Behind a trumpet's first valve, the outlet tube meets the slightly wider tail of the bell. Design the piece that joins them end to end.

- Outlet tube: 12.7 mm outside, 11.7 mm bore; 2.5 mm of its length is free for the joint.
- Bell tail: 13.0 mm outside, 12.0 mm bore, on the same axis, with ample straight length.
- The ends must not touch, yet the gap in the air path should stay near 0.2 mm.
- Airtight and permanent, made with soft solder.
- The joint is in view and should look like the instrument's other joints, which carry a turned bead.
- Wet breath inside, sweat outside.
- 1,500 a year.

Two diameters have to meet on one axis, so I turn one sleeve of C260 brass with a stepped bore. The outlet end is 12.75 mm for 2.5 mm, and the rest is 13.05 mm. Each bore is 0.05 mm wider than its tube, which leaves a solder gap of 0.025 mm all round.

The step is 0.15 mm high. It stops the bell's tail from sliding on over the outlet tube's seat, and the tail is set 0.2 mm from the tube's end.

At 9.5 mm long, the sleeve laps the tail by 6.8 mm. The outlet side has only its 2.5 mm. Outside it is 15 mm across, which leaves a wall of about 1 mm.

A bead 1 mm wide stands between two shallow grooves near the outlet end. The grooves are only 0.15 mm deep, so they hardly weaken the wall. A chamfer in the other mouth leads the bell's tail in.

CAD program (CadQuery, mm):

```python
"""Bell ferrule. Takes the outlet tube (the knuckle) at its beaded end and the bell's wider tail (the bow) at the other."""

import cadquery as cq

TUBE_D = 12.7
PLAY = 0.05
SLEEVE_BORE = TUBE_D + PLAY
LAP = 2.5
BEAD_AT, BEAD_W, GROOVE_W, GROOVE_H = 1.8, 1, 0.8, 0.15
LEAD_IN, LEAD_IN_L = 0.15, 0.5  # chamfer at the mouth of a close fit
FERRULE_L = 9.5
BOW_D = 13


def sleeve(length, d, bore, bead=BEAD_AT):
    """Ferrule with a bead between two turned grooves."""
    r, a, b = d / 2, bead - BEAD_W / 2, bead + BEAD_W / 2
    return (
        cq.Workplane("XZ")
        .moveTo(bore / 2, 0)
        .lineTo(r - 0.2, 0)
        .lineTo(r, 0.2)
        .lineTo(r, a - GROOVE_W)
        .threePointArc((r - GROOVE_H, a - GROOVE_W / 2), (r, a))
        .lineTo(r, b)
        .threePointArc((r - GROOVE_H, b + GROOVE_W / 2), (r, b + GROOVE_W))
        .lineTo(r, length)
        .lineTo(bore / 2 + LEAD_IN, length)
        .lineTo(bore / 2, length - LEAD_IN_L)
        .close()
        .revolve(360, (0, 0, 0), (0, 1, 0))
    )


knuckle_seat = cq.Workplane("XY").circle((BOW_D + 0.5) / 2).circle(SLEEVE_BORE / 2).extrude(LAP)

result = sleeve(FERRULE_L, d=BOW_D + 2, bore=BOW_D + PLAY).union(knuckle_seat)
```
